A clamp screw must not chew the underside of a plywood tabletop. Design the swivelling piece between the two.

The screw is M10 and pushes upward with up to 3.3 kN. Its end has a shoulder 8 mm in diameter, then a spigot 5 mm in diameter and 3.3 mm long. After your piece is on, the spigot's tip is peened to a head 7.5 mm in diameter and 1.2 mm high. The piece must turn freely on the spigot, stay captive when the screw is backed off, and keep the peened head away from the wood.

An edge strip hangs 4.2 mm below the board, its inner face 42.5 mm from the screw's axis; stay clear of it. The place is damp at times. 3,000 a year, one per clamp.

The bare tip would press on about 50 mm² of wood, at some 65 MPa. A disc of 40 mm spreads 3.3 kN over 1,120 mm², which is 2.9 MPa, and its 20 mm radius stays well inside the edge strip.

The disc is 7 mm thick. From the top a 10 mm recess goes 4 mm deep and leaves a 3 mm web round a 5.3 mm hole. The web is 0.3 mm thinner than the spigot is long, so the peened head holds the disc without gripping it. The head's top ends 2.5 mm below the bearing face.

All the load passes from the screw's shoulder into the web. Shear round an 8 mm circle is 3,300 / (π × 8 × 3) = 44 MPa, easy for free-cutting steel. That steel suits a part turned, drilled, recessed and parted off from bar. It rusts in the damp, so the disc is zinc plated before it goes on the spigot. The upper rim has a 0.5 mm chamfer, so it does not cut the wood as it settles.

CAD program (CadQuery, mm):

```python
"""Pad."""

import cadquery as cq

PAD_D, PAD_H, PAD_WEB, PAD_RECESS, PAD_HOLE, PAD_CHAMFER = 40, 7, 3, 10, 5.3, 0.5

result = (
    cq.Workplane("XY")
    .circle(PAD_D / 2)
    .extrude(PAD_H)
    .faces(">Z")
    .edges()
    .chamfer(PAD_CHAMFER)
    .faces(">Z")
    .workplane(origin=(0, 0, PAD_H))
    .cboreHole(PAD_HOLE, PAD_RECESS, PAD_H - PAD_WEB)
)
```
